Granite lumps of up to 340 kg drop into a jaw crusher past the head of its swing jaw, and this part shields the bearing barrel there from their blows. Taking heights along the jaw's face from the eccentric's axis, it rests on four ribs, each 50 mm thick, centred 107 and 322 mm either side of the middle, whose faces lie 367 mm in front of the axis and carry M12 threads 138 mm below and 158 mm above it, and below them on a flush ledge, 720 mm wide, from 270 to 200 mm below the axis; a clamping wedge whose top is 270 mm below the axis must still draw out straight forward. Side liners stand 900 mm apart, the face leans back 24 degrees, the machine works outdoors, and one is fitted to each of 40 machines a year.

Rock will batter this part, so it is a flat plate that can be unscrewed and replaced. I flame cut it from 25 mm S355, which dents under a blow where a brittle material would crack.

It is 890 mm wide, which leaves 5 mm to each side liner. It reaches from 265 mm below the eccentric's axis to 205 mm above it. The lower edge thus stays 5 mm above the wedge, which comes out with the guard in place.

Above the ledge, the ribs leave free spans of about 165 mm, and the plate overhangs the outer ribs by 98 mm.

Eight holes are counterbored 20 mm wide and 15 mm deep. An M12 socket head of 12 mm on a 2.5 mm lock washer then sits 0.5 mm below the face, where sliding rock can't shear it off. Under each head 10 mm of plate remains.

The plate weighs 82 kg, and with its screws out and nothing to sling it by, it would slide down off the ribs into the chamber. It therefore has two 25 mm through holes for shackles with 19 mm pins, 30 mm below its top edge and 214 mm either side of the middle. There they open between the ribs, so that the plate can be slung before the first screw is loosened.

The part in build123d (millimetres):

```python
"""Jaw guard."""

from build123d import *

JAW_PLATE_HALF = 445
GUARD_T = 25
GUARD_V = (-265, 205)
GUARD_SCREW_Y, GUARD_SCREW_V = (-322, -107, 107, 322), (-138, 158)
GUARD_SUNK = 15
GUARD_SLING_Y, GUARD_SLING_DOWN, GUARD_SLING_D = 214, 30, 25  # shackle holes, between the ribs and so far below the top edge
CLEAR = {8: 9, 12: 13.5, 16: 17.5, 20: 22, 24: 26, 30: 33, 36: 39, 48: 52}
COUNTERBORE = {12: 20, 16: 26}

with BuildPart() as guard:
    with BuildSketch():
        with Locations((0, GUARD_V[0])):
            Rectangle(2 * JAW_PLATE_HALF, GUARD_V[1] - GUARD_V[0], align=(Align.CENTER, Align.MIN))
    extrude(amount=GUARD_T)
    with Locations(*[(y, v, GUARD_T) for y in GUARD_SCREW_Y for v in GUARD_SCREW_V]):
        CounterBoreHole(CLEAR[12] / 2, COUNTERBORE[12] / 2, GUARD_SUNK)
    with Locations(*[(s * GUARD_SLING_Y, GUARD_V[1] - GUARD_SLING_DOWN, GUARD_T) for s in (-1, 1)]):
        Hole(GUARD_SLING_D / 2)

result = guard.part
```
